A 20 mm pivot pin in a robot's frame must neither turn nor creep out, yet come out quickly for repair. Design the piece that locks it. All heights are from the pin's axis.

- The pin passes through a steel cheek, 44 mm wide, and stands 10 mm out.
- Flush with the cheek's outer face the pin has a cross slot 4.3 mm wide. Its flat floor lies 5.9 mm above the axis.
- The cheek has two M5 threads, 12 mm either side of the axis and 16 mm up.
- Friction in the pivot can turn the pin with 2 N m and drag it endways with 190 N.
- Indoor use, with occasional drips.
- Yearly need: 600.

The slot lies against the cheek, so a flat plate screwed to that face can stop both movements. I use 4 mm S235, laser-cut and zinc-plated against drips. It enters the 4.3 mm slot with 0.3 mm to spare.

The plate is 42 x 20 mm, just inside the cheek's width. Its lower edge sits 6 mm above the axis, 0.1 mm clear of the slot's floor. That edge lies along a flat about 16 mm long, so the pin cannot turn.

About 4 mm of the plate's height stands inside the pin. The endways drag presses on some 44 mm², so 190 / 44 gives 4.3 MPa. Two 5.5 mm holes take the M5 screws, and with these out the pin is free.

The model, in build123d:

```python
"""Pin keeper. The origin is the middle of the face on the cheek, 16 mm above the pin's axis; y points up, z away from the cheek."""

from functools import cache
from build123d import *

SHEET = 4
KEEPER_W = 42
KEEPER_H = 20
KEEPER_BOLTS = 12
CLEAR = {3: 3.4, 4: 4.5, 5: 5.5, 6: 6.6, 8: 9}  # ISO 273
CUT = Mode.SUBTRACT


def both(v):
    return -v, v


def holes(d, places):
    with Locations(*places):
        Circle(d / 2, mode=CUT)


def pane(w, h, t, r, hole=0, places=()):
    with BuildPart() as p:
        with BuildSketch():
            RectangleRounded(w, h, r) if r else Rectangle(w, h)
            if hole:
                holes(hole, places)
        extrude(amount=t)
    return p.part


@cache
def make_pin_keeper():
    return pane(KEEPER_W, KEEPER_H, SHEET, 3, CLEAR[5], [(y, 0) for y in both(KEEPER_BOLTS)])


result = make_pin_keeper()
```
